This joint sits where a drone's spherical cage splits into two halves. Three 5 mm round struts, tubes with a 0.5 mm wall, meet at its centre, each ending 5 mm short of it. All three dip 11.6 degrees below the plane that touches the sphere there. Seen from outside, the second and third lie 124.3 degrees to either side of the first.

The first strut must come out again for repairs. It has a 2.3 mm hole across it, parallel to the touching plane, 11.5 mm from the joint's centre. The other two stay for good. All are laid in from outside the cage, because their far ends are already held. A separate cap then closes the outside and is held at the centre by a 2.9 mm tapping screw. A 70 N push inward on the joint puts up to about 125 N into a strut. We need 200 a year.

Struts that arrive sideways rule out closed sockets, so the joint has three open channels round a solid centre. Each is 5.3 mm wide, with flared edges to guide the strut in. The channels end 5 mm from the centre, and these stops set the cage's edge length. At 125 N a strut's end presses on its stop with 125 / 7.07 = 18 MPa, which PA12 carries.

The floor is 1.85 mm thick, and so are the walls at the channels' outer ends. Where the outline draws in between the second and third struts, their walls thin to 1.44 mm, and to 0.94 mm at the top of the flare. The channel's edges finish level with the top of the strut, so the cap closes the channel and keeps the strut in.

The first channel has a lug across it for a 2.2 mm tapping screw: a 2.3 mm clearance hole on one side and a 1.8 mm pilot on the other. That strut stays dry, while the other two are bonded. A 2.3 mm pilot through the centre takes the cap's screw.

Three dipping channels would need awkward set-ups to mill. Nylon powder printing makes them in one piece without supports.

The part in build123d (millimetres):

```python
"""Equator joint."""

import math
from build123d import *

TAPPING_PILOT = 2.3
SMALL_PILOT = 1.8
SMALL_CLEAR = 2.3
PRINT_PLAY = 0.3
LEAD_IN = 0.5
CAGE_Z, EDGE = 441, 180
POLE_R, POLE_H = 158, 409  # corners of the pole pentagons, from the axis and from the equator
STRUT_D = 5
STRUT_GAP = 5
SOCKET_D, SOCKET_L, WEB_WAIST = 9, 18, 8.5
CROSS_SCREW_R, LUG_W, LUG_SIDES = 11.5, 6, (5.5, -7.5)  # the screw through an equator strut
TOP_AZ = -90
BASE = (Align.CENTER, Align.CENTER, Align.MIN)
HANG = (Align.CENTER, Align.CENTER, Align.MAX)


def polar(r, angle):
    return r * math.cos(math.radians(angle)), r * math.sin(math.radians(angle))


def cage_geometry():
    """The cage's 60 corners by (pentagon, neighbouring pentagon), and its 80 struts; the pole plates replace ten."""
    north = [Vector(0, 0, 1)] + [Vector(*polar(2, TOP_AZ + 72 * k), 1).normalized() for k in range(5)]
    faces = north + [-v for v in north]
    near = [(i, j) for i in range(12) for j in range(12) if 0.4 < faces[i].dot(faces[j]) < 0.5]
    nodes = {(i, j): (faces[i] * 2 + faces[j]) * (EDGE / (faces[0] - faces[1]).length) for i, j in near}
    struts = [(a, b) for a in nodes for b in nodes if a < b and abs((nodes[a] - nodes[b]).length - EDGE) < 0.01 and not (a[0] == b[0] and a[0] in POLES)]
    for (i, j), p in nodes.items():
        if i in POLES:
            nodes[i, j] = Vector(p.X, p.Y).normalized() * POLE_R + faces[i] * POLE_H
    return faces, {key: p + Vector(0, 0, CAGE_Z) for key, p in nodes.items()}, struts


POLES, CAGE_CENTRE = (0, 6), Vector(0, 0, CAGE_Z)
PENTAGONS, NODES, STRUTS = cage_geometry()


def joint_plane(key):
    """Z points out of the cage, square to the plate at a pole; X follows the strut that leaves the pentagon."""
    out, strut = PENTAGONS[key[0]] if key[0] in POLES else (NODES[key] - CAGE_CENTRE).normalized(), NODES[key[::-1]] - NODES[key]
    return Plane(NODES[key], x_dir=strut - out * strut.dot(out), z_dir=out)


def dip(key):
    """How far that strut falls below the joint's plane."""
    return (NODES[key[::-1]] - NODES[key]).get_angle(joint_plane(key).z_dir) - 90


DIP = dip((1, 2))
FORK = 180 - math.degrees(math.asin(math.sin(math.radians(54)) / math.cos(math.radians(DIP))))  # from that strut to the pentagon's two


def joint_arms(fall=DIP):
    """A frame for each strut of a joint: X along it, Z out of the cage."""
    return [Rot(0, 0, turn) * Rot(0, angle, 0) for turn, angle in ((0, fall), (FORK, DIP), (-FORK, DIP))]


def joint_star():
    with BuildSketch() as star:
        with BuildLine():
            for a, b in ((0, FORK), (FORK, 360 - FORK), (360 - FORK, 360)):
                right, left, far = (Vector(SOCKET_L, side * SOCKET_D / 2).rotate(Axis.Z, turn) for side, turn in ((-1, a), (1, a), (-1, b)))
                Line(right, left)
                ThreePointArc(left, polar(WEB_WAIST, (a + b) / 2), far)
        make_face()
    return star.sketch


def joint_roof(height, fall=DIP):
    """A three-sided roof at height over the struts' axes, and all below it."""
    with BuildPart() as roof:
        Box(3 * SOCKET_L, 3 * SOCKET_L, 2 * SOCKET_L)
        for arm in joint_arms(fall):
            split(bisect_by=Plane(arm).offset(height), keep=Keep.BOTTOM)
    return roof.part


fall = DIP
lug = True

half, top = (STRUT_D + PRINT_PLAY) / 2, STRUT_D / 2
with BuildPart() as joint:
    with BuildSketch():
        add(joint_star())
        if lug:
            with Locations((CROSS_SCREW_R, sum(LUG_SIDES) / 2)):
                Rectangle(LUG_W, LUG_SIDES[0] - LUG_SIDES[1])
    extrude(amount=SOCKET_L - 2, both=True)
    add(joint_roof(top), mode=Mode.INTERSECT)
    add(joint_roof(-SOCKET_D / 2, fall), mode=Mode.SUBTRACT)
    for arm in joint_arms(fall):
        with BuildSketch(Plane(arm * Plane.YZ.offset(STRUT_GAP).location)):
            Circle(half)
            side = [(half, 0), (half, top - LEAD_IN), (half + 2 * LEAD_IN, top + LEAD_IN), (half + 2 * LEAD_IN, STRUT_D)]
            Polygon(*side, *[(-y, z) for y, z in side[::-1]], align=None)
        extrude(amount=SOCKET_L, mode=Mode.SUBTRACT)
    Hole(TAPPING_PILOT / 2)
    if lug:
        with Locations(joint_arms()[0] * Pos(CROSS_SCREW_R, 0, 0) * Rot(-90, 0, 0)):
            Cylinder(SMALL_PILOT / 2, SOCKET_D, align=HANG, mode=Mode.SUBTRACT)
            Cylinder(SMALL_CLEAR / 2, SOCKET_D, align=BASE, mode=Mode.SUBTRACT)

result = joint.part
```
